- Fixed half of a teapot's lid hinge. It carries the pin and stops the open lid.
- Datum: the pot's axis and the table.
- Pin: 2.2 mm diameter, its axis 43 mm out and 105 mm up, square to the pot's radius.
- Pot: the foot sits on a shoulder arc of 13 mm radius, centred 32.5 mm out and 89.2 mm up. A handle meets the wall below 92 mm.
- Moving half: three fingers, one 3.8 mm wide in the middle and two outer ones that start 5.8 mm from the middle. The 3.9 mm slots between them are free for this part. With the lid shut the fingers rise 7 degrees toward the pin, and their upper face passes 2.4 mm from its axis.
- Lid: 0.35 N. Its weight holds it open beyond 86 degrees; it should stop between 100 and 130.
- Hot, wet service. 100,000 a year.

Two knuckles, each 3.5 mm wide, fit the 3.9 mm slots with 0.2 mm play at each side. They are curled from 1.2 mm stainless 304 round a 2.4 mm bore. The curl covers 285 degrees, and the gap of about 0.6 mm between its end and the strip is too narrow for the pin to escape.

The strip comes to the pin from behind, sloping 18 degrees. Three notches leave room for the moving fingers, and their floors lie 2.4 mm from the pin's axis. The fingers land flat on them at 90 + 7 + 18 = 115 degrees, so the stop needs no extra piece. It is small, and a hard push on the lid can bend it.

Behind the notches the strip turns back under itself to the shoulder. Its foot is forked into two 6 mm prongs, rolled and bent askew to lie on the round surface, with a spot weld on each. A progressive die notches and curls the strip; a multi-slide bends the back and prongs.

The part in CadQuery (millimetres):

```python
"""Body hinge leaf."""

from math import cos, radians, sin, sqrt, tan
import cadquery as cq

BODY_R = 50
SHOULDER_Z, SHOULDER_R, SHOULDER_ANGLE = 66, 75, 22
TURN_IN_R = 13
PRONG_W, FORK_GAP, FORK_L, PRONG_CORNER, GAP_CORNER = 6, 3, 4.5, 1.5, 1
PRONG_Y = (PRONG_W + FORK_GAP) / 2
PRONG_LAP = 1  # how far a prong's line starts within its strip
HINGE_X = 43
HINGE_Z = 105
LEAF_T = 1.2
LEAF_BEND = 1.8
PIN_D, PIN_PLAY = 2.2, 0.2
FINGER_W, SLOT_W, SIDE_PLAY, CURL_ANGLE = 3.8, 3.9, 0.2, 285
BACK_L, BACK_SLOPE = 9.3, 18  # the body leaf comes to the pin from behind; its bend keeps clear of the notches
FOOT_ARC, FOOT_TOE, FOOT_HEEL = (SHOULDER_ANGLE, 36), 2, 3.8  # its foot, rolled to the turn-in
BODY_LEAF_W = 2 * PRONG_W + FORK_GAP
CURL_R = (PIN_D + PIN_PLAY + LEAF_T) / 2
KNUCKLE_R = CURL_R + LEAF_T / 2


def polar(length, angle):
    return cq.Vector(length * cos(radians(angle)), length * sin(radians(angle)))


def at_y(point, y):
    return cq.Vector(point.x, y, point.y)


def left_of(direction):
    return cq.Vector(-direction.y, direction.x)


def rounded_line(points, radii):
    """The edges of a line through these points, with an arc at each corner."""
    edges, start = [], points[0]
    for before, corner, after, radius in zip(points, points[1:], points[2:], radii):
        back, on = (before - corner).normalized(), (after - corner).normalized()
        half = back.getAngle(on) / 2
        reach = radius / tan(half)
        middle = corner + (back + on).normalized() * (radius / sin(half) - radius)
        end = corner + on * reach
        edges.append(cq.Edge.makeLine(start, corner + back * reach))
        edges.append(cq.Edge.makeThreePointArc(corner + back * reach, middle, end))
        start = end
    return edges + [cq.Edge.makeLine(start, points[-1])]


def sheet_section(line, thickness, y=0):
    """The outline, in the xz plane at y, of a sheet along a middle line of straights and arcs."""
    def beside(edge, u, distance):
        point = edge.positionAt(u) + left_of(edge.tangentAt(u)) * distance
        return point.x, point.y

    def follow(sheet, edge, end, distance):
        if edge.geomType() == "LINE":
            return sheet.lineTo(*beside(edge, end, distance))
        return sheet.threePointArc(beside(edge, 0.5, distance), beside(edge, end, distance))

    near, far = -thickness / 2, thickness / 2
    sheet = cq.Workplane("XZ", origin=(0, y, 0)).moveTo(*beside(line[0], 0, near))
    for edge in line:
        sheet = follow(sheet, edge, 1, near)
    sheet = sheet.lineTo(*beside(line[-1], 1, far))
    for edge in reversed(line):
        sheet = follow(sheet, edge, 0, far)
    return sheet.close()


def beside_middle(point):
    """Where a point (radius, z) of the pot lies in the plane of a prong."""
    return cq.Vector(sqrt(point.x**2 - PRONG_Y**2), point.y)


def rolled_foot(strip_corner, bend, centre, radius, arc, heel, toe):
    """A prong that lies on an arc of the shoulder, with a short straight at heel and toe."""
    low, high = arc
    corner = centre + polar(radius / cos(radians(high - low) / 2), (low + high) / 2)
    points = [centre + polar(radius, high) + polar(heel, high + 90), corner, centre + polar(radius, low) + polar(toe, low - 90)]
    knee, *rest = map(beside_middle, points)
    start = knee + (strip_corner - knee).normalized() * (FORK_L + PRONG_LAP)
    return rounded_line([start, knee, *rest], [bend, radius])


def fork_root(foot):
    return foot[0].positionAt(0) + foot[0].tangentAt(0) * PRONG_LAP


def prong_skew(foot):
    """How far the knee runs on toward the wall for each millimetre across the prong."""
    sole = foot[3]
    normal = left_of(sole.tangentAt(0.5))
    return abs(PRONG_Y / sole.positionAt(0.5).x * normal.x / normal.dot(foot[0].tangentAt(0)))


def round_corners(part, corners, radius):
    """Rounds the edges through the sheet that lie nearest to these points."""
    first, second = (cq.selectors.NearestToPointSelector(corner.toTuple()) for corner in corners)
    return part.edges(first + second).fillet(radius)


def forked_strip(line, foot, thickness, width):
    strip = sheet_section(line, thickness).extrude(width / 2, both=True)
    across = foot[0].tangentAt(0) * prong_skew(foot)
    for side in (-1, 1):
        way = at_y(across, side) * (PRONG_W / 2)
        section = sheet_section(foot, thickness, side * PRONG_Y).val()
        halves = [cq.Solid.extrudeLinear(section, [], reach) for reach in (way, way * -1)]
        strip = strip.union(cq.Workplane("XY").newObject(halves))
        toe = at_y(foot[-1].positionAt(1), side * PRONG_Y)
        strip = round_corners(strip, [toe - way, toe + way], PRONG_CORNER)
    return round_corners(strip, [at_y(fork_root(foot), side * FORK_GAP / 2) for side in (-1, 1)], GAP_CORNER)


def body_leaf_lines():
    """In the pot's frame: a leg from the foot on the shoulder, a bend behind the pin, the back, the knuckle."""
    hinge = cq.Vector(HINGE_X, HINGE_Z)
    top_angle = 90 - BACK_SLOPE
    top = hinge + polar(CURL_R, top_angle)
    corner = top + polar(BACK_L, -BACK_SLOPE)
    centre = cq.Vector(BODY_R - SHOULDER_R, SHOULDER_Z) + polar(SHOULDER_R - TURN_IN_R, SHOULDER_ANGLE)
    foot = rolled_foot(corner, LEAF_BEND, centre, TURN_IN_R + LEAF_T / 2, FOOT_ARC, FOOT_HEEL, FOOT_TOE)
    curl = cq.Edge.makeThreePointArc(
        top,
        hinge + polar(CURL_R, top_angle + CURL_ANGLE / 2),
        hinge + polar(CURL_R, top_angle + CURL_ANGLE),
    )
    return rounded_line([fork_root(foot), corner, top], [LEAF_BEND]) + [curl], foot


notch_w = FINGER_W + 2 * SIDE_PLAY
# the notches; their floors are the lid's stop
notches = (
    cq.Workplane("XY")
    .rarray(1, FINGER_W + SLOT_W, 1, 3)
    .box(2 * KNUCKLE_R, notch_w, 2 * KNUCKLE_R)
    .rotate((0, 0, 0), (0, 1, 0), BACK_SLOPE)
    .translate((HINGE_X, 0, HINGE_Z))
)

result = forked_strip(*body_leaf_lines(), LEAF_T, BODY_LEAF_W).cut(notches)
```
